A pallet robot's two front casters share one rocking beam, so that both stay on an uneven floor.

Datum: the pivot's axis, which runs lengthwise; x across, z up.

- Pivot: a pressed pin of 30 mm, between bearing seats 26 apart.
- Casters: welded mounting pads, 104 square, with their tops at x ±330, z 45.
- At x ±231 the beam passes forks 28 wide in the frame's rails, open at the top, with their bottoms at z -24. Adjustable guide blocks there, from z -23 to 25, steady it fore and aft.
- Swing: 3 degrees each way. Buffers at x ±85, with tops at z -39, take the last degree. Then the beam itself must stop on a plate at z -54.
- Load: up to 5.4 kN upward at each caster in a brake stop, and 1.9 kN lengthwise at a step.
- Make 200 a year.

Everything the beam meets lies in one plane, so a flat profile is enough: 20 mm S355, laser-cut, with the pivot bored afterwards. That leaves 3 mm to each bearing seat.

The ends rise to z 45 to sit on the caster pads. Between them the underside must clear the forks. It lies at z 1 there, sinks 12 mm at full swing, and still has 13 mm below it. The highest stress comes 150 mm from the pivot, where the beam is 48 mm deep: 5,400 x 180 / (20 x 48² / 6) = 127 MPa, well under yield.

In the middle a keel 136 wide reaches down to z -50.7, so its corner lands on the plate at 3 degrees. Beside it the underside is flat at z -36, 3 mm over the buffers, which it meets just before 2 degrees.

The beam is welded to its pads and powder-coated, with the pin's bore and the faces that run in the guides masked.

CAD program (build123d, mm):

```python
"""Front beam."""

import math
from functools import cache
from build123d import *

def polar(radius, angle):
    return radius * math.cos(math.radians(angle)), radius * math.sin(math.radians(angle))


LEAD_IN = 0.5  # chamfer of bores, spigots and shaft ends
FLOOR_Z = 26
FLOOR_T = 5
FLOOR_TOP = FLOOR_Z + FLOOR_T
PAD_T = 15
PAD_TOP = FLOOR_TOP + PAD_T
WHEEL_D = 200
AXLE_Z = WHEEL_D / 2
ARM_T = 20
CASTER_X = 330
CASTER_H = 130
CASTER_PAD_T = 15
ARM_BELLY = 36
ARM_FLAT = 100
ARM_R = 4
ARM_NECK = 38
ARM_TIP = 18
ARM_LAND = CASTER_H + CASTER_PAD_T - AXLE_Z  # the underside that carries a caster pad
ARM_LAND_L = (58, 40)  # of it, before and behind the caster's axis
BEAM_BACK, BEAM_WAIST = (185, 44), ((150, -4), (250, 2))  # the beam stays low as far as the rails' forks
PIN_D = 30
ROCK, KEEL = 3, 68  # degrees each way: a buffer takes the last one, then the end of the arm's keel lands on the pad
KEEL_DEPTH = ARM_R + (AXLE_Z - PAD_TOP - ARM_R - polar(KEEL - ARM_R, ROCK)[1]) / polar(1, ROCK)[0]


def mouths(part, z, *diameters):
    """The edges of all holes of these diameters in the face at z."""
    edges = part.edges().filter_by(GeomType.CIRCLE)
    return [e for e in edges if e.is_closed and abs(e.arc_center.Z - z) < 1e-3 and any(abs(2 * e.radius - d) < 1e-3 for d in diameters)]


def keel(side):
    """One half of an arm's underside at its pivot, from the middle outward: the hard stop, and the flat over the buffer."""
    return [(side * KEEL, -KEEL_DEPTH), (side * KEEL, -ARM_BELLY), (side * ARM_FLAT, -ARM_BELLY)]


def caster_end(caster):
    """The end of an arm over a caster that far from the pivot, from its underside round to its back."""
    land, tip = caster - ARM_LAND_L[0], caster + ARM_LAND_L[1]
    return [(land, ARM_LAND), (tip, ARM_LAND), (tip, ARM_LAND + ARM_TIP), (land + ARM_TIP, ARM_LAND + ARM_NECK), (land - ARM_TIP, ARM_LAND + ARM_NECK)]


@cache
def make_front_beam():
    """About its pivot: x runs across, y is up (the brief's z), z points forward.

    A knock on one caster goes through the beam guides into the rails, not into the pivot.
    """
    half = [*keel(1), *BEAM_WAIST, *caster_end(CASTER_X), BEAM_BACK]
    with BuildPart() as beam:
        with BuildSketch() as flat:
            Polygon(*half, *[(-x, y) for x, y in reversed(half)], align=None)
            fillet(flat.vertices(), ARM_R)
        extrude(amount=ARM_T / 2, both=True)
        Hole(PIN_D / 2)
        chamfer(mouths(beam, ARM_T / 2, PIN_D), LEAD_IN)
    return beam.part


result = make_front_beam()
```
